A hand screw clamps a microscope's head to a chromed steel pillar, 32 mm across, and this small piece sits between the screw's end and the pillar. It lies in a radial hole. Measured outwards from the pillar's surface, the hole is 5.2 mm across for 2 mm, widens to 6.8 mm by 2.5 mm, and stays at 6.8 mm beyond. The screw has a flat end 6 mm across and presses with about 940 N while turning. The chrome must not be marked, and the piece must not fall into the empty bore when the pillar is taken out. 3,000 are needed each year.

The pad has to be softer than chrome yet bear a turning steel screw, so I choose free-cutting brass, turned complete from bar and tumbled to take off burrs. Its flat nose touches the round pillar along a line, where the brass yields a little and the chrome doesn't. Over the 5 mm nose's section 940 N is about 48 MPa.

The shape is a stepped pin. A 5 mm nose, 3 mm long, passes the narrow end of the hole; a 6.7 mm head, 2 mm thick, can't. With the nose on the pillar the head still has over 0.5 mm to go before it meets the taper, so all the force reaches the pillar. With the pillar out, the head stops there and the pad stays in the housing.

CAD program (FreeCAD, mm):

```python
"""Clamp pad. ."""

import FreeCAD as App
import Part
from FreeCAD import Vector

PAD_D, PAD_T, PAD_NOSE_D, PAD_NOSE = 6.7, 5, 5, 3  # its head keeps the pad from falling into the pillar's bore


def chamfered_disc(d, h, z):
    disc = Part.makeCylinder(d / 2, h, Vector(0, 0, z))
    bottom = [e for e in disc.Edges if e.BoundBox.ZMax < z + 0.01]
    return disc.makeChamfer(0.2, bottom)


nose = chamfered_disc(PAD_NOSE_D, PAD_NOSE, 0)
head = chamfered_disc(PAD_D, PAD_T - PAD_NOSE, PAD_NOSE)

result = nose.fuse(head).removeSplitter()
Part.show(result)
```
